After each cut, a laying head pushes the new end of its carbon tape through a shallow groove. This part closes the groove. Datum: the compaction roller's axis; x runs up the tape, against its travel.

- Chute: flat top, 80 mm wide, x 108 to 220, with the groove in its middle. M5 threads at x 185, ±22 mm from the centre line.
- Shoe: a guide under the lid from x 45 to 99, held only by the lid. M5 threads at x 75, ±28 mm.
- Cutter bridge: stands on the lid. M6 screws pass from the chute up into it at x 134, ±33 mm.
- Blade: 60 mm wide, comes down through the lid between x 100.8 and 104.4.
- The tape's end passes below the blade's opening and must not catch.
- Side plates: 80 mm apart.
- 30 a year.

Flat plate is enough, so the lid is laser-cut from 5 mm 6061-T6 and tumbled. It reaches from x 45 to 220. That covers the chute, and carries the shoe on a 63 mm overhang. At 79 mm wide it clears each side plate by 0.5 mm.

The blade's window runs from x 96 to 109 and is 68 mm wide. That leaves 4 mm beside the blade and more than 4 mm before and behind it.

The window is also the one place where the tape's end could catch, since it is pushed across an open gap. Its edges on the tape's side are therefore milled to a 2 mm chamfer, which leads the end back into the slot.

Two 6.6 mm holes let the bridge's screws through, so the bridge clamps the lid as well. Four 5.5 mm holes take the screws into chute and shoe.

The part in CadQuery (millimetres):

```python
"""Chute lid."""

import cadquery as cq

CLEARANCE = {3: 3.4, 4: 4.5, 5: 5.5, 6: 6.6, 8: 9, 10: 11, 12: 13.5, 16: 17.5, 24: 26}

TRACK = 80
LOWER_CHUTE = (108, 220)
LID_THICK = 5
SHOE = (45, 99)
KNIFE_WINDOW = (96, 109, -34, 34)
WINDOW_BEVEL = 2
LID_SCREWS, SHOE_SCREWS = [(185, -22), (185, 22)], [(75, -28), (75, 28)]
BRIDGE = (126, 142)
BRIDGE_SCREWS = [(sum(BRIDGE) / 2, y) for y in (-33, 33)]


def panel(x0, x1, y0, y1, r):
    """A plate of the lid's thickness, its corners rounded by r."""
    return (
        cq.Workplane("XY")
        .center((x0 + x1) / 2, (y0 + y1) / 2)
        .rect(x1 - x0, y1 - y0)
        .extrude(LID_THICK)
        .edges("|Z")
        .fillet(r)
    )


x0, x1, y0, y1 = KNIFE_WINDOW
window_rim = cq.selectors.BoxSelector((x0 - 1, y0 - 1, -1), (x1 + 1, y1 + 1, 1))

lid = (
    panel(SHOE[0], LOWER_CHUTE[1], 0.5 - TRACK / 2, TRACK / 2 - 0.5, 2)
    .cut(panel(*KNIFE_WINDOW, 3))
    .edges(window_rim)
    .chamfer(WINDOW_BEVEL)
)
lid = (
    lid.faces(">Z")
    .workplane(origin=(0, 0, 0))
    .pushPoints(BRIDGE_SCREWS)
    .hole(CLEARANCE[6])
    .pushPoints(LID_SCREWS + SHOE_SCREWS)
    .hole(CLEARANCE[5])
)

result = lid
```
